We need the upper half of a flight controller's case. It shields the board, guides eight plugs, and squeezes the foam that carries the motion sensors. 10,000 a year.

Datum: the board's top, at its centre. The tray below meets the cover at this level; it is 31.5 x 45.5 mm with 3 mm corners and 1.5 mm walls. Two 2.2 mm thread-forming screws come up at x = 0.9, y = ±12 and reach 5.8 mm high.

Plugs enter both short ends at x = 10.7, 5.7, -5 and -10.7, with their middle pins 3.9 mm up. Each is 7.5 mm high and 2.4 mm wide, except the one at -5, which is 5 mm wide. A 1 x 1 mm key runs along the top of each. No plug may go in inverted or a column off.

In the middle, a 7 mm thick sensor stack lies between two layers of 4 mm foam, each to be squeezed to about 3.4 mm. A strap may hang to 16.5 mm above the datum.

The foam fixes the height. The stack and two layers at 3.35 mm add up to 13.7 mm, which is where I put the ceiling. A 1.5 mm roof brings the cover to 15.2 mm, under the strap.

It is moulded in ABS. Each plug has its own window with a notch for its key, and at least 0.2 mm of play at the sides and top. The windows run out through the bottom edge, so the cover lowers over the connectors and the mould needs no slides. For that, the two mould halves must shut on each other across the end walls. These lean 3 degrees so that the steel faces don't rub, while the long sides lean 1 degree. The narrowest bar between windows is still 1.4 mm at its foot.

Two 4.6 mm bosses run from the ceiling down to the board and clamp it when the screws draw up. Their tapered pilot holes are deeper than the screws reach.

The model, in FreeCAD:

```python
"""Controller cover. Its origin is the middle of the tray's underside, 6.3 mm below the datum on the board's top."""

from math import copysign, radians, tan
import FreeCAD as App
import Part
from FreeCAD import Vector

DRAFT = 1
RIB_DRAFT = 0.6
SHUT_OFF = 3  # the draft of a face along which the two halves of a mould shut on each other
CASE, CASE_R, CASE_WALL, TRAY_H = (31.5, 45.5, 21.5), 3, 1.5, 6.3
COVER_EDGE_R, CASE_INSIDE_R = 1.8, CASE_WALL / 2
CASE_SCREWS = [(0.9, 12), (0.9, -12)]
BOSS_D = 4.6
PITCH = 2.54
ROWS = 3
PIN_Z = ROWS * PITCH / 2 + 0.1
PLUG_KEY = 1
PLUG_PLAY = 0.2
MOTOR_PORT_X = 10.7
SUPPLY_PORT_X = 5.7
WIDE_PORT_X = -5
PORTS = [(MOTOR_PORT_X, 1), (SUPPLY_PORT_X, 1), (WIDE_PORT_X, 2), (-MOTOR_PORT_X, 1)]
CASE_CEILING = CASE[2] - CASE_WALL


def plug_outline(columns, play=0):
    """Across a plug, about its middle pin."""
    side, top, key = columns * PITCH / 2 - 0.05 + play, ROWS * PITCH / 2 - 0.05 + play, PLUG_KEY / 2 + play
    return [(-side, -top), (side, -top), (side, top), (key, top), (key, top + PLUG_KEY), (-key, top + PLUG_KEY), (-key, top), (-side, top)]


def plug_windows():
    """One for each plug, with a notch for its key: no plug goes on upside down or a column off."""
    lean = tan(radians(RIB_DRAFT))
    windows = []
    for x, columns in PORTS:
        outline = plug_outline(columns, PLUG_PLAY)
        lintel = max(z for _, z in outline)
        points = [Vector(x + u + copysign((lintel - z) * lean, u), -CASE[1], TRAY_H + PIN_Z + z - 0.1 * (z < 0)) for u, z in outline]
        face = Part.Face(Part.makePolygon(points + points[:1]))
        windows.append(face.extrude(Vector(0, 2 * CASE[1], 0)))
    return windows


def rectangle(width, length, z):
    x, y = width / 2, length / 2
    return Part.makePolygon([Vector(-x, -y, z), Vector(x, -y, z), Vector(x, y, z), Vector(-x, y, z), Vector(-x, -y, z)])


def cover_form(inset, edge_r):
    """The solid that lies so far inside the cover's skin. Its ends lean more than its sides: the mould shuts on them, across the windows."""
    width, length, height = CASE[0] - 2 * inset, CASE[1] - 2 * inset, CASE[2] - inset
    rise = height - TRAY_H
    rim = rectangle(width, length, TRAY_H)
    top = rectangle(width - 2 * rise * tan(radians(DRAFT)), length - 2 * rise * tan(radians(SHUT_OFF)), height)
    form = Part.makeLoft([rim, top], True, True)
    form = form.makeFillet(CASE_R - inset, [e for e in form.Edges if e.BoundBox.ZLength > 1])
    return form.makeFillet(edge_r, [e for e in form.Edges if e.CenterOfMass.z > height - 0.01])


cover = cover_form(0, COVER_EDGE_R).cut(cover_form(CASE_WALL, CASE_INSIDE_R))
cover = cover.cut(plug_windows())
bosses = [Part.makeCone(BOSS_D / 2, BOSS_D / 2 + 0.15, CASE_CEILING - TRAY_H, Vector(x, y, TRAY_H)) for x, y in CASE_SCREWS]
cover = cover.fuse(bosses).removeSplitter()
pilots = [Part.makeCone(0.95, 0.8, CASE_CEILING - TRAY_H - 0.4, Vector(x, y, TRAY_H)) for x, y in CASE_SCREWS]  # pilot for a 2.2 thread-forming screw
cover = cover.cut(pilots)

result = cover.removeSplitter()
Part.show(result)
```
